Raised relief is wanted on the slim waist of a space-cruiser model rocket, in three equal places 120 degrees apart. The waist is a paper tube 23.1 mm in outside diameter and 152 mm long; each part starts 53 mm from its rear end and may run on for up to 80 mm. The builder glues it on by hand, and it must sit without rocking or visible gaps. A launch rod passes alongside, its near side 17.8 mm from the tube's axis, and must not touch. The only loads are air drag and handling. Each should weigh well under a gram. 6,000 a year.

For a decoration that must weigh next to nothing, a strip of cedar is enough: 60 mm long, 7 mm wide and 2 mm thick, about 0.25 g.

A flat underside would touch the round tube along one line and leave gaps of 0.5 mm at both long edges. So the underside is milled hollow to the tube's own radius of 11.55 mm. The strip then centres itself and glues over its full width, with 1.5 mm of wood left along the middle.

Both ends are bevelled at 45 degrees, so the strip has no blunt step facing the air. Its top corners lie 13.5 mm from the tube's axis, well inside the rod's path. Sawing the strip to length and milling the hollow are both straight cuts.

CAD program (CadQuery, mm):

```python
"""Tunnel."""

import math
import cadquery as cq

MIDDLE_D = 23.1
SHEET = 2
TUNNEL_L, TUNNEL_W, TUNNEL_BEVEL = 60, 7, 45
TUNNEL_BASE = math.sqrt(MIDDLE_D**2 - TUNNEL_W**2) / 2  # the strip's long edges, from the axis

run = SHEET * math.tan(math.radians(TUNNEL_BEVEL))
piece = (
    cq.Workplane("XY")
    .polyline([(0, 0), (TUNNEL_L, 0), (TUNNEL_L - run, SHEET), (run, SHEET)])
    .close()
    .extrude(TUNNEL_W / 2, both=True)
)
# hollowed to sit on the middle tube
middle = (
    cq.Workplane("YZ")
    .center(-TUNNEL_BASE, 0)
    .circle(MIDDLE_D / 2)
    .extrude(TUNNEL_L)
)

result = piece.cut(middle)
```
